This shaft takes the power out of a lathe's gearbox to a five-belt pulley outside the housing. Distances run from the pulley's outer face.

- Pulley hub: 0 to 75 mm, bored for six straight splines 28 x 34 x 7 mm, centring on the 28. It has to be held endwise.
- Spacer: 75 to 89 mm, bored 35.05 mm.
- Roller bearing 22207 (35 mm bore): 89 to 112 mm. Ball bearing 6207 (35 mm bore): 592 to 609 mm.
- A gear cluster slides between 170 and 374 mm on an involute spline of module 1.25, 32 teeth, 25°.

The shaft enters from the pulley's end, through the cluster and into the far bearing; the near bearing follows.

The belts pull with 8 kN, centred at 50.5 mm, on a 208 mm diameter. Torque is 506 N m in running; the belts slip below 830 N m. It enters at 272 mm, through the cluster's gear of 69 teeth, module 3 and 20°. Quantity: 120 a year.

The weakest section in an overload is the 28 mm root of the pulley's splines, where they end 78 mm from the datum. The belts bend it with 8 kN x 27.5 mm = 220 N m, or 103 MPa, and 830 N m twists it with 193 MPa. Together that is about 350 MPa, so the shaft is 42CrMo4, turned and splined, with ground bearing seats. Under the 69-tooth gear, 8.5 kN between the teeth and the belts' pull bend the involute spline's 36.75 mm root with up to 1220 N m, or 250 MPa, and 830 N m twists it with 85 MPa: about 290 MPa together, which is less. But the bending reverses at every turn and the torque does not, so for fatigue the place under the gear is the weaker: in running, 506 N m and the belts' pull bend it with up to 850 N m, or 174 MPa, against 103 MPa at the pulley's splines. 42CrMo4, quenched and tempered to 900 MPa, bears about 450 MPa of this when smooth and about half of that when splined, so it holds.

The diameters grow from the pulley inward: 33.95 mm over the pulley's splines, 34.99 under the spacer, 35.015 at the bearings. The near bearing therefore slides on freely until it reaches its press seat.

The involute spline runs from bearing to bearing, much further than the cluster travels. Its ends are the shoulders for both bearings, and nothing larger stops the shaft on its way in.

An M12 thread in the end takes a bolt that clamps pulley, spacer and bearing against the spline. The shaft stops 1 mm inside the pulley's face, so the bolt's washer presses on the pulley.

The part in build123d (millimetres):

```python
"""Output shaft. The origin lies on its axis, 135 mm inward from the pulley's outer face, and Z points away from the pulley."""

from math import acos, cos, degrees, dist, hypot, pi, radians, sin, tan
from build123d import *

PITCH = {4: 0.7, 5: 0.8, 6: 1, 8: 1.25, 10: 1.5, 12: 1.75, 16: 2, 20: 2.5, 24: 3}
CORE = {4: 3.3, 5: 4.2, 6: 5, 8: 6.8, 10: 8.5, 12: 10.2, 16: 14, 20: 17.5, 24: 21}
BIG_SPLINE = (1.25, 32)
SPLINE_ANGLE, SPLINE_SHIFT, SPLINE_PLAY = 25, -0.05, 0.1
PULLEY_SPLINE = (28, 34, 7)
SPLINE_FIT, FLANK_FIT = 0.04, 0.1  # play on the root that centres, and across a spline
BEARINGS = {6004: (20, 42, 12), 6207: (35, 72, 17), 22207: (35, 72, 23), 6024: (120, 180, 28), 32024: (120, 180, 38), 32028: (140, 210, 45), 51104: (20, 35, 10), 51106: (30, 47, 11)}
RUN = 0.05
SEAT = 0.015
SLIP = 0.01
ADD, CUT, KEEP = Mode.ADD, Mode.SUBTRACT, Mode.INTERSECT
CENTRE = [(0, 0)]
WAYS = {"X": (1, 0, 0), "Y": (0, 1, 0), "Z": (0, 0, 1)}


def plane_at(axis, at):
    return {"X": Plane.YZ.offset(at), "Y": Plane.XZ.offset(-at), "Z": Plane.XY.offset(at)}[axis]


def polar(radius, angle, centre=(0, 0)):
    return centre[0] + radius * cos(radians(angle)), centre[1] + radius * sin(radians(angle))


def outline(points):
    if sum(a[0] * b[1] - a[1] * b[0] for a, b in zip(points, [*points[1:], points[0]])) < 0:
        points = points[::-1]
    with BuildSketch(mode=Mode.PRIVATE) as sketch:
        Polygon(*[p[:2] for p in points], align=None)
        for radius in sorted({p[2] for p in points if len(p) > 2 and p[2]}):
            fillet([v for v in sketch.vertices() if any(p[2:] == (radius,) and dist(p[:2], (v.X, v.Y)) < 1e-4 for p in points)], radius)
    return sketch.sketch


def pad(sketch, axis, a, b, mode=ADD):
    extrude(plane_at(axis, min(a, b)) * sketch, abs(b - a), dir=WAYS[axis], mode=mode)


def tapped(axis, face, to, size, places=CENTRE):
    """Blind threads from a face; the core hole runs three pitches further."""
    deep, way = abs(to - face), Vector(WAYS[axis]) * (to - face)
    with BuildPart(mode=Mode.PRIVATE) as hole:
        stepped(0, (size, deep), (CORE[size], deep + 3 * PITCH[size]), edge=0)
    add([Plane(plane_at(axis, face).from_local_coords(place), z_dir=way) * hole.part for place in places], mode=CUT)


def discs(d, places=CENTRE):
    with BuildSketch(mode=Mode.PRIVATE) as sketch:
        with Locations(*places):
            Circle(d / 2)
    return sketch.sketch


def turned(profile, mode=ADD, at=Location()):
    """A profile of (radius, z), revolved about Z."""
    revolve(at * (Plane.XZ * outline(profile)), Axis.Z.located(at), mode=mode)


def stepped(start, *steps, bore=0, edge=0.5, mode=ADD, at=Location()):
    """A round piece along Z; each step is (diameter, z of its end), and both ends are chamfered."""
    points, z = [], start
    for d, end in steps:
        points += [(d / 2, z), (d / 2, end)]
        z = end
    if edge:
        first, last = points[0][0], points[-1][0]
        points = [(first - edge, start), (first, start + edge), *points[1:-1], (last, z - edge), (last - edge, z)]
    turned([(bore / 2, start), *points, (bore / 2, z)], mode, at)


def tooth_arcs(side, root, count, phase):
    """One tooth and the floor of the next gap, from the points (radius, angle) of one flank."""
    tooth = [*[(r, -a) for r, a in side], (side[-1][0], 0), *side[::-1], (root, pi / count), (side[0][0], 2 * pi / count - side[0][1])]
    points = [polar(r, phase + degrees(a)) for r, a in tooth]
    return [Edge.make_three_point_arc(*points[k:k + 3]) for k in range(0, len(points) - 1, 2)]


def toothed(side, root, count, phase=0):
    return Face(Wire([arc for k in range(count) for arc in tooth_arcs(side, root, count, phase + 360 * k / count)]))


def spline_outline(size, hub=False):
    """The section of a hobbed shaft, or of the broached hole that it slides in."""
    module, count = size
    pitch, angle, deep = module * count / 2, radians(SPLINE_ANGLE), (1.25 - SPLINE_SHIFT) * module
    base, half = pitch * cos(angle), (module * (pi / 2 + 2 * SPLINE_SHIFT * tan(angle)) - SPLINE_PLAY * (not hub)) / (2 * pitch)
    if hub:
        root, foot, tip = pitch - module / 2, pitch - module / 2, pitch + 1.1 * module
    else:
        root, foot, tip = pitch - deep, hypot(pitch - deep, deep / tan(angle)), pitch + (1 + SPLINE_SHIFT) * module
    side = [(r, half + tan(angle) - angle - tan(acos(base / r)) + acos(base / r)) for r in (foot, (foot + tip) / 2, tip)]
    return toothed(side, root, count)


def splines(size, z0, z1, mode=ADD):
    pad(spline_outline(size, mode == CUT), "Z", z0, z1, mode)


def straight_splines(size, shaft=False):
    """The section of an ISO 14 hub, or of its shaft; it centres on the root."""
    root, tip, width = size
    with BuildSketch(mode=Mode.PRIVATE) as sketch:
        with PolarLocations(0, 3, angular_range=180):
            Rectangle(tip + 2, width - FLANK_FIT * shaft)
        Circle((tip - RUN if shaft else tip + 0.2) / 2, mode=KEEP)
        Circle((root - SPLINE_FIT * shaft) / 2)
    return sketch.sketch


def splined_end(size, z0, z1):
    pad(discs(size[1] + 4) - straight_splines(size, shaft=True), "Z", z0, z1, CUT)


SPEED_SPAN = (25, 457)
ROLLER_X, PULLEY_HUB = -46, 75  # a spherical roller bearing reaches into the pulley, and takes the belts' pull of 8 kN
ROLLER_END = ROLLER_X + BEARINGS[22207][2]
PULLEY_X = -135
PULLEY_SEAT = PULLEY_X + PULLEY_HUB + 3


def pulley_seat():
    splined_end(PULLEY_SPLINE, PULLEY_X, PULLEY_SEAT)
    tapped("Z", PULLEY_X + 1, PULLEY_X + 34, 12)


with BuildPart() as p:
    stepped(PULLEY_X + 1, (PULLEY_SPLINE[1] - RUN, PULLEY_SEAT), (35 - SLIP, ROLLER_X), (35 + SEAT, SPEED_SPAN[1] + 17), edge=1)
    splines(BIG_SPLINE, ROLLER_END, SPEED_SPAN[1])
    pulley_seat()

result = p.part
```
